A finger-operated latch keeps one corner of a cooler from lifting while the opposite nut is tightened. Measure from the nut's axis at the frame's top, x outward lengthwise, y outward sideways, in mm. The latch turns in a groove 1.6 wide along y −7.4, closed below by the frame, which is 4.5 thick and open from x 2.8 outward. Its hook must catch under a ledge 8.4 below the datum at x 7.2, y −7.4, hold 25 N there, and move 5 sideways to release. The holder allows 32° of swing, from 41.6° above the frame when locked, with 30 N pushes at either stop. It has a pip at x −5.5, 4 from the pivot, and a wall at x 1.3 for a spring to push on. The nut is 9.7 across and 16.1 high; locked, a bit must reach it from above. Production is 40,000 a year of this hand.

A single bent wire can be hook, pivot, spring and handle at once. The 25 N acts 4.4 mm beyond the frame's edge, so 1.4 mm wire sees 110 / 0.27 = 410 MPa. Hard 301 spring wire carries that; it is bent on a wire former and stress relieved.

The journal lies on the frame, which takes the hook's pull directly. From its outer end a leg drops through the opening and turns out into the toe. The toe is 9.8 mm below the pivot, so 32° moves it about 5.2 mm sideways.

The other end rises as a bail with arms that sit 10.7 mm apart. Locked, it leans outward and the nut stands free inside it. Released, its crossbar stands almost over the nut's axis and blocks the bit.

The bail's far arm ends in a tail that presses on the wall and keeps the inner arm against the pip. By estimate, a 30 N push at a stop brings it to yield.

The model shows the wire free, with the 20.4 mm far arm turned 6° further in than it sits. Bent with parallel arms, the tail would just touch the wall and not press at all, and nothing would hold the latch at the pip. The 6° put the free tail 2.1 mm nearer the inner arm and, at about 4 N/mm, give some 8 N. To fit the wire, the tail is drawn out by those 2.1 mm.

The model, in OpenSCAD:

```openscad
/*
Right wire, drawn locked but with its tail free, 2.1 past the wall that it presses on.

The origin is the frame's centre, at its underside; the brief's datum is at x 51.3, y 28.8, z 4.5.
*/

$fn = 96;

FRAME_T = 4.5;
WIRE_D = 1.4;
WIRE_R = 2.1;
BAIL_R = 3;
WIRE_CHAMFER = 0.3;
SWING = 32;
PIVOT_Y = 21.4;
PIVOT_Z = FRAME_T + WIRE_D / 2;
BAIL_X0 = 45.4;
BAIL_X1 = 57.5;
BAIL_Y = 39.2;
BAIL_Z = 21;
HEEL_X = 54.9;
TOE_X = 60.1;
TOE_Z = -4.6;
TAIL_X = 52.6;
TAIL_ARM = 4.2;
BAIL_PRELOAD = 6;  // degrees that the far arm is bent further in than it sits, so that the tail presses on the wall
TAIL_Y = PIVOT_Y + TAIL_ARM * sin(SWING / 2);
TAIL_Z = PIVOT_Z + TAIL_ARM * cos(SWING / 2);

function unit(v) = v / norm(v);
function point(c) = [c.x, c.y, c.z];

// Vector v turned by angle about the unit vector axis.
function turned(v, axis, angle) =
    v * cos(angle) + cross(axis, v) * sin(angle) + axis * (axis * v) * (1 - cos(angle));

// Circle of radius r, square to the unit vector along; its first point lies towards side.
function ring(centre, along, side, r) =
    let (up = cross(along, side))
    [for (k = [0:$fn - 1]) centre + r * (side * cos(360 * k / $fn) + up * sin(360 * k / $fn))];

// Rings around the bend at corner p, from the heading along to the heading next.
function bend_rings(p, r, along, next, side) =
    let (
        axis = unit(cross(along, next)),
        bend = acos(along * next),
        inward = cross(axis, along),
        centre = p - along * (r * tan(bend / 2)) + inward * r,
        steps = ceil($fn * bend / 360)
    )
    [for (i = [0:steps])
        let (a = bend * i / steps)
        ring(centre - turned(inward, axis, a) * r, turned(along, axis, a), turned(side, axis, a), WIRE_D / 2)];

// Round wire along lines and arcs through corners [x, y, z, radius], chamfered at both ends.
module rounded(corners) {
    last = len(corners) - 1;
    points = [for (c = corners) point(c)];
    headings = [for (i = [0:last - 1]) unit(points[i + 1] - points[i])];

    // The section's side direction on each straight, carried round the bends without twist.
    function side(i) =
        i == 0
            ? unit(points[2] - points[1] - headings[0] * (headings[0] * (points[2] - points[1])))
            : turned(side(i - 1), unit(cross(headings[i - 1], headings[i])), acos(headings[i - 1] * headings[i]));

    start = headings[0];
    end = headings[last - 1];
    rings = [
        ring(points[0], start, side(0), WIRE_D / 2 - WIRE_CHAMFER),
        ring(points[0] + start * WIRE_CHAMFER, start, side(0), WIRE_D / 2),
        for (i = [1:last - 1])
            each bend_rings(points[i], corners[i][3], headings[i - 1], headings[i], side(i - 1)),
        ring(points[last] - end * WIRE_CHAMFER, end, side(last - 1), WIRE_D / 2),
        ring(points[last], end, side(last - 1), WIRE_D / 2 - WIRE_CHAMFER)
    ];
    top = (len(rings) - 1) * $fn;

    polyhedron(
        points = [for (r = rings) each r],
        faces = [
            [for (k = [0:$fn - 1]) k],
            for (j = [0:len(rings) - 2], k = [0:$fn - 1])
                let (a = j * $fn + k, b = j * $fn + (k + 1) % $fn)
                [b, a, a + $fn, b + $fn],
            [for (k = [$fn - 1:-1:0]) top + k]
        ],
        convexity = 6
    );
}

// From the tail over the bail and along the journal to the toe; hand = -1 is the mirror image.
function wire_corners(hand) =
    let (
        inward = [-1, 0, 0],
        arm = [0, TAIL_Y - BAIL_Y, TAIL_Z - BAIL_Z],  // the far arm as it sits
        foot = [BAIL_X1, BAIL_Y, BAIL_Z] + arm * cos(BAIL_PRELOAD) + inward * (norm(arm) * sin(BAIL_PRELOAD)),
        tail = foot + (inward * cos(BAIL_PRELOAD) - unit(arm) * sin(BAIL_PRELOAD)) * (BAIL_X1 - TAIL_X),
        corners = [
            [tail.x, tail.y, tail.z, 0],
            [foot.x, foot.y, foot.z, WIRE_R],
            [BAIL_X1, BAIL_Y, BAIL_Z, BAIL_R],
            [BAIL_X0, BAIL_Y, BAIL_Z, BAIL_R],
            [BAIL_X0, PIVOT_Y, PIVOT_Z, WIRE_R],
            [BAIL_X1, PIVOT_Y, PIVOT_Z, WIRE_R],
            [HEEL_X, PIVOT_Y, TOE_Z, WIRE_R],
            [TOE_X, PIVOT_Y, TOE_Z, 0]
        ]
    )
    [for (c = corners) [c.x, hand * c.y, c.z, c[3]]];

hand = 1;

rounded(wire_corners(hand));
```
